Inside a robot's balancing cylinder, two nested coil springs push on a piston, which pulls a rod. Please design the piston.

The datum is the face the springs push on. The cylinder's bore is honed to 174. The rod is 40 in diameter on the spring side; at the datum face it steps down to an M24 stud that goes through the piston to a nut, 36 across flats. A plastic sleeve with a bore of 60 stands round the rod on the same face, and its flange, 130 across, carries the inner spring. The outer spring is 165 outside and 131 inside. A bought PTFE guide band, 15 wide and 1.5 thick, must be the only thing that touches the bore.

The springs press with up to 12.4 kN in all. The piston moves 300 mm at up to 0.43 m/s, in grease, and air must pass from one side to the other. 150 a year.

Springs and sleeve flange cover nearly the whole face, so air holes find room only in the ring between rod and sleeve. That decides the hub: 59.6 in diameter and 30 long, it centres the sleeve, and four 6 mm holes run through hub and disc on a circle of 50, clear of the nut behind.

The disc is 173 across, 0.5 clear of the bore all round. A groove 171 in diameter and 15.2 wide holds the band, which then fills the 174 bore and carries all sliding.

At 22 thick the disc holds the band between two lands. Taken as a cantilever from the nut's edge, 12.4 kN gives less than 75 MPa, so plain S355 is enough.

The bore is 24.5 through the disc for the stud and 40.2 in the hub for the rod, whose shoulder seats on the step between them. Everything but the air holes shares one axis, so it is turned, then drilled.

The part in FreeCAD (millimetres):

```python
"""Piston."""

import math
import FreeCAD as App
import Part
from FreeCAD import Vector


def polar(length, angle):
    return length * math.cos(math.radians(angle)), length * math.sin(math.radians(angle))


def ring_of(pcd, count, start=0):
    return [polar(pcd / 2, start + 360 * k / count) for k in range(count)]


def half_section(points):
    """A face from points (r, z)."""
    corners = [Vector(r, 0, z) for r, z in points]
    return Part.Face(Part.makePolygon(corners + corners[:1]))


BALANCER_BORE = 174
PISTON_ROD_D = 40
PISTON_D = BALANCER_BORE - 1
BAND_T = 1.5
BAND_W = 15
PISTON_T = 22
PISTON_HUB_D = 60
PISTON_HUB = 30
PISTON_LAND = (PISTON_T - BAND_W) / 2 - 0.1
LEAD = 0.8  # chamfer on the turned edges

land_r = PISTON_D / 2
groove_r = BALANCER_BORE / 2 - BAND_T
hub_r = (PISTON_HUB_D - 0.4) / 2
bore_r = 24.5 / 2
rod_r = (PISTON_ROD_D + 0.2) / 2

outer = [
    (land_r - LEAD, -PISTON_T),
    (land_r, -PISTON_T + LEAD),
    (land_r, -PISTON_T + PISTON_LAND),
    (groove_r, -PISTON_T + PISTON_LAND),
    (groove_r, -PISTON_LAND),
    (land_r, -PISTON_LAND),
    (land_r, -LEAD),
    (land_r - LEAD, 0),
    (hub_r, 0),
    (hub_r, PISTON_HUB - LEAD),
    (hub_r - LEAD, PISTON_HUB),
]
inner = [
    (bore_r + LEAD, -PISTON_T),
    (bore_r, -PISTON_T + LEAD),
    (bore_r, -LEAD),
    (bore_r + LEAD, 0),
    (rod_r, 0),
    (rod_r, PISTON_HUB - LEAD),
    (rod_r + LEAD, PISTON_HUB),
]
piston = half_section(outer + inner[::-1]).revolve(Vector(0, 0, 0), Vector(0, 0, 1), 360)

# the air changes sides through the hub, inside the spring guide
vents = [
    Part.makeCylinder(6 / 2, PISTON_HUB + PISTON_T + 2, Vector(x, y, -PISTON_T - 1))
    for x, y in ring_of((PISTON_ROD_D + PISTON_HUB_D) / 2, 4)
]

result = piston.cut(vents)
Part.show(result)
```
